The load wheel of a forklift's near-side leg is open toward the flank. A removable cover must close it, and fitters take it off whenever they change the tyre.

Datum: the centre of the fixed axle's outer end face, 48 in diameter and 142.5 above the floor. x is forward; heights are from the floor.

- The only support is that end face. It is tapped M8 in its centre, 16.5 deep.
- The turning hub is 9 inside it; scanner fenders pass 8 outside it, and are taken off first.
- Behind, the leg's shell ends at x −200. In front, a plate's inner face stands at x 152.
- Above, a fixed cheek's lower edge runs from x −197, height 261, over a rounded peak near x −30, height 297, down to x 152, height 240. The cheek is 6 thick, from the end face's plane outward; the shell and the front plate end flush with its outer face.
- The frame's underside is at 60.
- Nothing may stand out to catch a pallet or a foot.
- 300 a year.

With a single support in the middle, the cover should come off with a single screw once the fenders are away. It is a flat 6 mm S235 plate, laser-cut, stiff enough to hang from its centre. It fits between the hub, 9 inside, and the fenders, which stay 2 clear.

The hole takes a countersunk M8. The seat opens to 18, so the head lies flush with the outer face.

One screw alone would let the plate turn. Its outline prevents that: it follows the cheek with a gap of 1, and ends at x 151, also 1 short of the front plate. At the rear it stays 3 off the leg's shell. The lower front corner is cut away at a slant.

The seat for the screw makes the plate handed, so it belongs to the near side only. Edges are broken 0.3, because it is handled at every tyre change.

CAD program (build123d, mm):

```python
"""Near wheel cover."""

from build123d import *

ADD = Mode.ADD
CUT = Mode.SUBTRACT
FAR = (0, 1, 0)
UP = (0, 0, 1)
SIDES = (1, -1)


def aim(point, way):
    """A place at the point whose z axis looks that way."""
    return Plane(point, z_dir=way).location


CLEARANCE = 60
PANEL_T = 6
EDGE_BREAK = 0.3  # the chamfer on cut edges that a hand meets
STEER_X = 285
WHEELBASE = 1450
AXLE_X = STEER_X + WHEELBASE
LOAD_D = 285
AXLE_Z = LOAD_D / 2
TIP_X = 1895
HOOD_START = 1535
WHEEL_HOOD_T = 8
COVER_EDGE = [(HOOD_START + 3, 260), (1725, 310, 250), (TIP_X, 235)]
TRUCK = Location()


def outline(points):
    """A sketch through corners (a, b) or (a, b, radius)."""
    with BuildSketch(mode=Mode.PRIVATE) as sketch:
        Polygon(*[p[:2] for p in points], align=None)
        for a, b, *radius in points:
            if radius and radius[0]:
                fillet(sketch.vertices().sort_by_distance((a, b, 0))[0], radius[0])
    return sketch.sketch


def rect(a0, a1, b0, b1, r=0):
    return [(a0, b0, r), (a1, b0, r), (a1, b1, r), (a0, b1, r)]


def along_y(points, y0, y1, mode=ADD):
    extrude(Plane.XZ.offset(-y0) * outline(points), y1 - y0, dir=FAR, mode=mode)


def along_z(points, z0, z1, mode=ADD):
    extrude(Plane.XY.offset(z0) * outline(points), z1 - z0, dir=UP, mode=mode)


def block(x0, x1, y0, y1, z0, z1, r=0, mode=ADD):
    along_z(rect(x0, x1, y0, y1, r), z0, z1, mode)


def turned(profile, at=TRUCK, mode=ADD):
    """A body of revolution about z, from corners (diameter, z) or (diameter, z, radius)."""
    revolve(at * (Plane.XZ * outline([(d / 2, *rest) for d, *rest in profile])), Axis.Z.located(at), mode=mode)


def sheet_rims(part):
    """The edges between a sheet's two sides and its cut faces, without those of round holes."""
    beside, rims, faces = {}, [], list(part.faces().sort_by(SortBy.AREA))
    for face in faces:
        for e in face.edges():
            beside.setdefault(e, []).append(face)
    for _ in SIDES:
        side = [faces.pop()]
        for face in side:
            for e, other in [(e, other) for e in face.edges() for other in beside[e] if other in faces and not e.is_closed]:
                if face.normal_at(e @ 0.5).get_angle(other.normal_at(e @ 0.5)) < 1:
                    side.append(faces.pop(faces.index(other)))
                else:
                    rims.append(e)
    return rims


def break_edges(part, edge):
    """Chamfers a sheet's cut edges; its blank, with edge=0, keeps them square."""
    if edge:
        chamfer(sheet_rims(part), edge)


def from_axle(points):
    return [(x - AXLE_X, *rest) for x, *rest in points]


edge = EDGE_BREAK
side = -1
edge = edge

with BuildPart() as p:
    along_y(from_axle([(HOOD_START + 3, CLEARANCE), *COVER_EDGE, (TIP_X, 125), (TIP_X - 35, CLEARANCE, 15)]), *sorted((0, side * PANEL_T)))
    block(TIP_X - WHEEL_HOOD_T - 1 - AXLE_X, 200, -10, 10, 0, 400, mode=CUT)
    turned([(0, 0), (9, 0), (9, PANEL_T - 4.5), (18, PANEL_T), (0, PANEL_T)], aim((0, 0, AXLE_Z), (0, side, 0)), CUT)
    break_edges(p.part, edge)

result = p.part
```
